This body is the carriage of a linear axis and also its ball nut. Datum: bed surface (z), centreline (x), middle of the body (y).

- Rail: channel 40 wide, floor at z 6.5, top at z 21. Guide balls: 4 mm, at x ±19.6, z 14, 45° contact, returning at x ±12.6.
- Screw: axis z 23, crest 12, right hand, 10 mm lead, 2.381 mm balls on a 12.4 circle.
- At each end a deflector, 5.1 wide, reaches 7 mm in, with a heel 3.9 wide that goes on to 9.3 mm, and takes these balls along a tangent to a return line 11 below the axis.
- End caps: M3 at x ±15, z 20.5; half-ring lips, 6 across and 1.2 long, round the guide balls' returns.
- Side seals: snap-in feet, 5.3 wide and 1.4 deep, at z 26.5.
- Load face z 33: four M5 on a 30 square, two M3 30 apart for a switch flag.
- 300 N down, 540 N along.
- Length up to 52.
- 1,500 a year.

Hard raceways and tapped holes in one body call for a case-hardening steel, with threads and seal slots kept soft. The block is milled, bored, rough threaded and hardened. The top, tracks and thread are then ground.

The body is 51 mm long. Its lower part is 38.4 wide, 0.8 mm clear of each rail wall. Above the rail it widens to 41.4.

Height is tight. The thread's root comes within 2.1 mm of the shallow strip along the top, so the nut's balls return underneath, where 2.3 mm of steel separates hole and thread.

About 3.7 turns are loaded, some 61 balls, so 540 N puts about 13 N on each. The guide tracks fall away by 0.02 mm over their last 6 mm, so balls take up load gradually. Nine a side then share the 300 N at about 24 N each.

Each notch has a ramp in its floor that forms the inner wall of the balls' bend.

CAD program (CadQuery, mm):

```python
"""Block."""

import math
import cadquery as cq

M3, M5 = 3, 5
PITCH = {M3: 0.5, M5: 0.8}
DRILL_POINT = 140
LEAD_IN, THREAD_LEAD_IN = 0.3, 0.2
EDGE, ROOT_R = 0.5, 0.5
CONFORMITY = 0.52
TRACK_PLAY = 0.005  # balls picked in grades of 0.001 take this up and preload nut and guide; they are drawn at nominal size
GUIDE_BALL, TRACK_X, TRACK_Z = 4, 19.6, 14
TURN_R, PASSAGE_D = 3.5, 4.3
PASSAGE_X = TRACK_X - 2 * TURN_R
CROWN, CROWN_L, MOUTH, MOUTH_L = 0.02, 6, 0.2, 1  # the block's tracks fall away toward their ends and flare to the turns' size
AXIS_Z = 23
LEAD = 10
NUT_BALL, BALL_CIRCLE = 2.381, 12.4  # 3/32 inch balls
LEAD_ANGLE = math.atan(LEAD / (math.pi * BALL_CIRCLE))
BLOCK_L, BLOCK_W, BLOCK_TOP = 51, 41.4, 33
KEEL_W, KEEL_FOOT, KEEL_TOP = 38.4, 7.5, 22
STRIP_W, STRIP_DEEP = 18.4, 0.5
RECESS_L, RECESS_X, RECESS_DEEP, RECESS_R = 15, 8.5, 2, 3
LOAD_HOLES, LOAD_DEEP, FLAG_DEEP = 30, 8, 4  # four M5 and two M3
SLOT_Z, SLOT_W, SLOT_DEEP, SLOT_ANGLE = 26.5, 6, 1.5, 60  # dovetails for the side seals
SLOT_NECK = SLOT_W - 2 * SLOT_DEEP / math.tan(math.radians(SLOT_ANGLE))
LIP_D = 6.2
LIP_SEAT = 1.3
NUT_BORE = 13
RETURN_DROP, RETURN_D, RAMP_D, RAMP_FROM = 11, 2.6, 2.5, 0.8
NOTCH_W = 5.2
NOTCH_FROM = 1.2
BEND_R = 3.6  # one and a half balls
HEEL_D = 4
HEEL_OFF = 0.4
RETURN_MOUTH, SPOT_POINT = 3, 118
TANGENT_L = math.sqrt(RETURN_DROP**2 - (BALL_CIRCLE / 2) ** 2)
TANGENT_ANGLE = math.degrees(math.acos(BALL_CIRCLE / 2 / RETURN_DROP))
NOTCH_Y = LEAD * (2 - TANGENT_ANGLE / 360)
NOTCH_DEEP = BLOCK_L / 2 - NOTCH_Y
BEND_FROM = TANGENT_L - BEND_R * (1 + math.sin(LEAD_ANGLE))
BEND_SUNK = BEND_R * math.cos(LEAD_ANGLE) - BEND_FROM * math.tan(LEAD_ANGLE)
CAP_SCREW_X, CAP_SCREW_Z, CAP_SCREW_DEEP = 15, 20.5, 4.5
SIDES = (-1, 1)
CAP_SCREWS = [(s * CAP_SCREW_X, CAP_SCREW_Z) for s in SIDES]
PASSAGES = [(s * PASSAGE_X, TRACK_Z) for s in SIDES]
NOTCH_PLACE = cq.Location(cq.Plane((0, -NOTCH_Y, AXIS_Z), (1, 0, 0), (0, -1, 0))) * cq.Location((0, 0, 0), (0, 0, 1), -TANGENT_ANGLE)
TANGENT_Y = -BALL_CIRCLE / 2


def facing(y, way, points):
    """Places (x, z) on the face at y, with their z axes along way * y."""
    return [cq.Location((x, y, z), (1, 0, 0), -90 * way) for x, z in points]


def placed(tool, places):
    """Copies of a shape at all the places."""
    return cq.Workplane().newObject([tool.moved(place) for place in places])


def mirrored(half):
    return [*half, *((-x, z) for x, z in reversed(half))]


def turned(outline):
    """A solid of revolution about z from its (radius, z) outline."""
    return cq.Workplane("XZ").polyline(outline).close().revolve(360, (0, 0, 0), (0, 1, 0)).val()


def point_length(d, angle=DRILL_POINT):
    return d / 2 / math.tan(math.radians(angle / 2))


def bored(d, depth, lead=LEAD_IN):
    """A flat-ended hole down from z = 0 with a lead-in."""
    return turned([(0, -depth), (d / 2, -depth), (d / 2, -lead), (d / 2 + lead, 0), (0, 0)])


def tapped(d, depth, lead=THREAD_LEAD_IN):
    """A blind thread down from z = 0; the tap drill goes three pitches further."""
    core, end = d - PITCH[d], depth + 3 * PITCH[d]
    return turned([(0, -end - point_length(core)), (core / 2, -end), (core / 2, -depth), (d / 2, -depth), (d / 2, -lead), (d / 2 + lead, 0), (0, 0)])


def cone(bottom, top, height):
    """A cone down from z = 0."""
    return turned([(0, -height), (bottom, -height), (top, 0), (0, 0)])


def arch_arcs(ball):
    """Radius of a track's flanks, and how far their centres lie off the ball's in each direction."""
    return CONFORMITY * ball + TRACK_PLAY, (CONFORMITY - 0.5) * ball * math.cos(math.radians(45))


def arch(workplane, ball, way=1):
    """A gothic arch round a ball's centre, pointing to way * x."""
    radius, off = arch_arcs(ball)
    half = math.sqrt(radius**2 - off**2)
    back, tip = (-way * (half + off), 0), (way * (half - off), 0)
    return (
        workplane.moveTo(*back)
        .threePointArc((-way * off, radius - off), tip)
        .threePointArc((-way * off, off - radius), back)
        .close()
    )


def ball_groove():
    """One turn of a ball thread about z, starting on +x; its arch points outward."""
    path = cq.Wire.makeHelix(LEAD, LEAD, BALL_CIRCLE / 2)
    start = cq.Plane((BALL_CIRCLE / 2, 0, 0), (1, 0, 0), (0, math.cos(LEAD_ANGLE), math.sin(LEAD_ANGLE)))
    return arch(cq.Workplane(start), NUT_BALL).sweep(path, isFrenet=True).val()


def carriage_outline(top):
    return mirrored([(KEEL_W / 2 - EDGE, KEEL_FOOT), (KEEL_W / 2, KEEL_FOOT + EDGE), (KEEL_W / 2, KEEL_TOP), (BLOCK_W / 2, KEEL_TOP), *top])


def notch_outline(width, z=0):
    return cq.Workplane(origin=((NOTCH_FROM + TANGENT_L) / 2, TANGENT_Y, z)).slot2D(TANGENT_L - NOTCH_FROM + width, width)


def on_tangent(x):
    return cq.Vector(x, TANGENT_Y, x * math.tan(LEAD_ANGLE))


def bend_centre():
    return cq.Vector(TANGENT_L - BEND_R, TANGENT_Y, -BEND_SUNK)


def return_way(start):
    """The line of the balls' centres from there on the tangent, round the bend, to the return hole."""
    return cq.Wire.assembleEdges([
        cq.Edge.makeLine(on_tangent(start), on_tangent(BEND_FROM)),
        cq.Edge.makeThreePointArc(on_tangent(BEND_FROM), bend_centre() + cq.Vector(0, 0, BEND_R), bend_centre() + cq.Vector(BEND_R, 0, 0)),
    ])


def return_tube(start, d):
    plane = cq.Plane(on_tangent(start), cq.Vector(0, 1, 0), on_tangent(1) - on_tangent(0))
    return cq.Workplane(plane).circle(d / 2).sweep(return_way(start))


def block_end_cuts():
    """The deflector's notch at the -y end. The ramp in its floor is the inner wall of the bend."""
    spot = cone(0, RETURN_MOUTH / 2, point_length(RETURN_MOUTH, SPOT_POINT)) if False else turned(
        [(0, -point_length(RETURN_MOUTH, SPOT_POINT)), (RETURN_MOUTH / 2, 0), (0, 0)]
    )
    cuts = (
        notch_outline(NOTCH_W)
        .extrude(NOTCH_DEEP - LEAD_IN)
        .union(notch_outline(NOTCH_W, NOTCH_DEEP - LEAD_IN).extrude(LEAD_IN, taper=-45))
        .union(cq.Workplane(origin=on_tangent(RAMP_FROM)).sphere(RAMP_D / 2, direct=on_tangent(1) - on_tangent(0)))
        .union(return_tube(RAMP_FROM, RAMP_D))
        .union(cq.Workplane(origin=(TANGENT_L + HEEL_OFF, TANGENT_Y, 0)).circle(HEEL_D / 2).extrude(-BEND_SUNK))
        .union(placed(spot, [cq.Location((TANGENT_L, TANGENT_Y, -BEND_SUNK))]))
    )
    return cuts.val().moved(NOTCH_PLACE)


def crowning():
    """(y, how far the block's track falls away there)"""
    half = [(-BLOCK_L / 2, CROWN), (CROWN_L - BLOCK_L / 2, 0)]
    return mirrored(half)


def block_track():
    """The crowned track on the +x side, with its flared mouths."""
    sections = [arch(cq.Workplane("XZ", origin=(TRACK_X - fall, y, TRACK_Z)), GUIDE_BALL, -1).val() for y, fall in crowning()]
    mouths = [place for way in SIDES for place in facing(way * BLOCK_L / 2, way, [(TRACK_X, TRACK_Z)])]
    track = cq.Workplane(obj=cq.Solid.makeLoft(sections, True))
    return track.union(placed(cone(GUIDE_BALL / 2, GUIDE_BALL / 2 + MOUTH, MOUTH_L), mouths)).val()


def dovetail():
    """The slot for a side seal's foot, in section."""
    face, back = BLOCK_W / 2, BLOCK_W / 2 - SLOT_DEEP
    return [(x, SLOT_Z + z) for x, z in [(face, -SLOT_NECK / 2), (back, -SLOT_W / 2), (back, SLOT_W / 2), (face, SLOT_NECK / 2)]]


block = (
    cq.Workplane("XZ", origin=(0, BLOCK_L / 2, 0))
    .polyline(carriage_outline([*dovetail(), (BLOCK_W / 2, BLOCK_TOP), (STRIP_W / 2, BLOCK_TOP), (STRIP_W / 2, BLOCK_TOP - STRIP_DEEP)]))
    .close()
    .pushPoints(PASSAGES)
    .circle(PASSAGE_D / 2)
    .pushPoints([(0, AXIS_Z - RETURN_DROP)])
    .circle(RETURN_D / 2)
    .pushPoints([(0, AXIS_Z)])
    .circle(NUT_BORE / 2)
    .extrude(BLOCK_L)
)

recesses = (
    cq.Workplane(origin=(0, 0, BLOCK_TOP))
    .rarray(BLOCK_W, 1, 2, 1)
    .rect(BLOCK_W - 2 * RECESS_X, RECESS_L)
    .extrude(-RECESS_DEEP)
    .edges("|Z")
    .fillet(RECESS_R)
)
block = block.cut(recesses)
block = (
    block.edges()
    .filter(lambda e: abs(e.Center().z - (BLOCK_TOP - RECESS_DEEP)) < 0.01 and abs(e.Center().x) < BLOCK_W / 2 - 0.1)
    .fillet(ROOT_R)
)

load_places = [cq.Location((sx * LOAD_HOLES / 2, sy * LOAD_HOLES / 2, BLOCK_TOP)) for sx in SIDES for sy in SIDES]
flag_places = [cq.Location((s * LOAD_HOLES / 2, 0, BLOCK_TOP - RECESS_DEEP)) for s in SIDES]
block = block.cut(placed(tapped(M5, LOAD_DEEP), load_places))
block = block.cut(placed(tapped(M3, FLAG_DEEP), flag_places))

for way in SIDES:
    end = way * BLOCK_L / 2
    block = block.cut(placed(tapped(M3, CAP_SCREW_DEEP), facing(end, way, CAP_SCREWS)))
    block = block.cut(placed(bored(LIP_D, LIP_SEAT), facing(end, way, PASSAGES)))  # seats of the cap's lips
    block = block.cut(placed(cone(NUT_BORE / 2 - EDGE, NUT_BORE / 2 + EDGE, 2 * EDGE), facing(end, way, [(0, AXIS_Z)])))

# the nut's thread
thread_places = [
    cq.Location((0, k * LEAD, AXIS_Z), (1, 0, 0), -90) * cq.Location((0, 0, 0), (0, 0, 1), 90)
    for k in range(-3, 3)
]
block = block.cut(placed(ball_groove(), thread_places))

half_turns = [cq.Location((0, 0, 0), (0, 0, 1), angle) for angle in (0, 180)]
block = block.cut(placed(block_end_cuts(), half_turns))
block = block.cut(placed(block_track(), half_turns))

result = block
```
